A sensor on our cam indexer watches the rim of a Ø60 disc on the camshaft. Please design what holds it to the housing.

Everything lies at shaft height; distances are horizontal, from the shaft's centre. The sensor points straight at the shaft, with its face at 31 mm. It is 60 mm long, threaded M12 × 1 over the front 42 mm, and comes with two nuts, 17 mm across flats and 4 mm high. A Ø15 plug follows behind. Sensor and plug weigh 42 g.

The housing's flat side runs parallel to the sensor, 23 mm from its axis, and begins at 60 mm. It has M5 threads at 80 and 96 mm.

The 1 mm gap between sensor and disc must be adjustable and then stay put. Indoors, 600 a year.

The sensor hangs 23 mm off a flat wall and weighs almost nothing, so strength decides little here. An angle with one bend does the job, laser-cut from 3.42 mm S355 and painted. At 600 a year it needs no press tool.

The place of the upright leg follows from the sensor's thread, which ends 73 mm from the shaft, while the wall begins at 60. I put the leg's front at 61 mm. The rear nut then ends at 68.4 mm, still on the thread. The two nuts clamp the leg through a 12.5 mm hole, and one turn of them shifts the sensor by 1 mm.

The foot runs back between sensor and wall, away from the disc. Its M5 heads end 8.4 mm off the wall, which leaves 7 mm to the plug. The bracket is screwed on before the sensor goes in. Its 32 mm width gives the nuts, 19.6 mm across corners, a full seat.

The part in OpenSCAD (millimetres):

```openscad
// Sensor bracket. x = 0 is the leg's front, 61 mm from the shaft's centre, and x runs away from the shaft;
// z = 0 is the housing's wall, and z runs out from it, level in the machine.

$fn = 96;

CLEAR_5 = 5.5;  // ISO 273
BODY = 220;
TIMING_WIDTH = 8;
TIMING_X = -137;
SENSOR_HOLE = 12.5;
BRACKET_SHEET = 3.42;
BRACKET_WIDTH = 32;
BRACKET_SCREWS = [19, 35];
SENSOR_X = TIMING_X + TIMING_WIDTH / 2;
SENSOR_REACH = -BODY / 2 - SENSOR_X;
BRACKET_FOOT = BRACKET_SCREWS[1] + 8;
BRACKET_LEG = SENSOR_REACH + 12;

t = BRACKET_SHEET;
eps = 0.01;

// Points on an arc about c, from angle a0 to a1.
function arc(c, r, a0, a1, n = 24) =
    [for (k = [0:n]) let (a = a0 + (a1 - a0) * k / n) c + r * [cos(a), sin(a)]];

// A hole that goes down from z = 0, open at both ends.
module drill(d, depth) {
    translate([0, 0, -depth - eps])
        cylinder(d = d, h = depth + 2 * eps);
}

// The bent sheet, seen from the side.
module side() {
    bend = [2 * t, 2 * t];
    polygon(concat(
        [[BRACKET_FOOT, 0], [BRACKET_FOOT, t]],
        arc(bend, t, 270, 180),
        [[t, BRACKET_LEG], [0, BRACKET_LEG]],
        arc(bend, 2 * t, 180, 270)
    ));
}

module bracket() {
    difference() {
        rotate([90, 0, 0])
            linear_extrude(height = BRACKET_WIDTH, center = true)
                side();
        for (along = BRACKET_SCREWS)
            translate([along, 0, t])
                drill(CLEAR_5, t);
        translate([t, 0, SENSOR_REACH])
            rotate([0, 90, 0])
                drill(SENSOR_HOLE, t);
    }
}

bracket();
```
